- Shaft between the two driven wheels of a push-along toy, with a gear on it. Origin at its middle, z along it; mm.
- Bearings: plain plastic bores of 2.15, from 12.2 to 15 on both sides.
- Gear: plastic, bore 2.3, 7 wide, between z 1 and 8. It must stop at z 8 and must not slip.
- A thrust face of the housing lies at z 8.9.
- Another gear's rim turns 1.7 from the axis, between z −2.4 and 0.1.
- Wheels: plastic, bore 1.92, pressed on from 15.2 to 22 on both sides after the housing is closed; tyre middle at 19.
- Worst case: 13.6 N on each wheel, with 290 mN m passing from the wheels to the gear, whose teeth push it sideways with 33 N.
- Dry rooms, a little grease.
- 300,000 a year, at a toy's price.

The gear needs a stop, and a collar turned from 3.6 mm bar would send about two thirds of the steel to chips. I head it from 2.3 mm wire instead. The gear's seat keeps the wire's size, the ends are drawn down to 2.0 mm, and the collar, 3.6 mm across and 0.7 mm thick, takes up about 1 mm of extra wire. C10C is soft enough to upset.

The gear slides freely over the thin end, meets a short cone at z 1 and is pressed up to the collar. A knurl with crests of 2.39 mm bites into its 2.3 mm bore.

The wheels need knurls too. Each wheel passes half the torque, 145 mN m. On a smooth end, once the plastic has relaxed to a grip of about 10 MPa, it would slip at about 0.25 × 10 × π × 2² / 2 × 6.8 = 107 mN m. So both ends have a straight knurl from 15.5 to 21.5, with 20 ridges 0.07 mm high. Rolling lifts their crests to 2.06 mm, which still passes the bearings with 0.09 mm to spare, and they bite 0.07 mm deep into the 1.92 mm bores. Even without friction, they press on the plastic with only 145 / (20 × 6 × 0.07 × 1) = 17 MPa, and a soft one such as polypropylene yields at about 30 MPa.

The thin part also clears the neighbouring gear's rim by 0.7 mm.

Beside the gear, at z 1, the tooth force bends it with 33 × 9.1 / 27.2 × 14.6 / 0.785 = 205 MPa, and the wheels' load adds up to 94 MPa. Half the torque puts 92 MPa of shear on top. That leaves little margin, so it is to be tested. The shaft is 44 mm long, flush with the wheels, and pointed by 0.25 mm at both ends to start them straight.

The model, in FreeCAD:

```python
"""Drive axle."""

import FreeCAD as App
import Part
from FreeCAD import Vector

KNURL = 0.09  # the gear is bored to the size of its seat, and bitten by a knurl whose crests are so much wider
AXLE_D = 2
WHEEL_CREST_D = AXLE_D + 0.06  # over the wheels' knurls, which must pass the bearings of 2.15
DRIVE_AXLE_L = 44
POINT = 0.25
SLOW_FACE = 7
GEAR_SEAT = (2.3, 3.6, 0.7)
AXLE_GEAR_Z = 1


def turned(profile):
    """A body of revolution from points (z, radius), about the z axis."""
    points = [Vector(0, r, z) for z, r in profile]
    face = Part.Face(Part.makePolygon(points + points[:1]))
    return face.revolve(Vector(0, 0, 0), Vector(0, 0, 1), 360)


def wire_profile(d, length, middle=()):
    """Points (z, radius) along a shaft that is pointed at both ends; knurls are drawn plain, at their crests"""
    end, r = length / 2, d / 2
    return [(-end, 0), (-end, r - POINT), (POINT - end, r), *middle, (end - POINT, r), (end, r - POINT), (end, 0)]


def collared(d, sizes, start, length):
    """A raised seat with a lead-in cone, and the collar at its far end."""
    seat, collar, thick = sizes
    stop = start + length
    return [(start, d / 2), (start + seat - d, seat / 2), (stop, seat / 2), (stop, collar / 2), (stop + thick, collar / 2), (stop + thick, d / 2)]


DRIVE_AXLE = wire_profile(AXLE_D, DRIVE_AXLE_L, collared(AXLE_D, GEAR_SEAT, AXLE_GEAR_Z, SLOW_FACE))
GEAR_KNURL = (AXLE_GEAR_Z + 0.5, AXLE_GEAR_Z + SLOW_FACE - 0.5, GEAR_SEAT[0] + KNURL)
WHEEL_KNURLS = [(-21.5, -15.5, WHEEL_CREST_D), (15.5, 21.5, WHEEL_CREST_D)]


def wire_shaft(profile, *knurls):
    shaft = turned(profile)
    for start, end, crest in knurls:
        shaft = shaft.fuse(Part.makeCylinder(crest / 2, end - start, Vector(0, 0, start)))
    return shaft.removeSplitter()


result = wire_shaft(DRIVE_AXLE, GEAR_KNURL, *WHEEL_KNURLS)
Part.show(result)
```
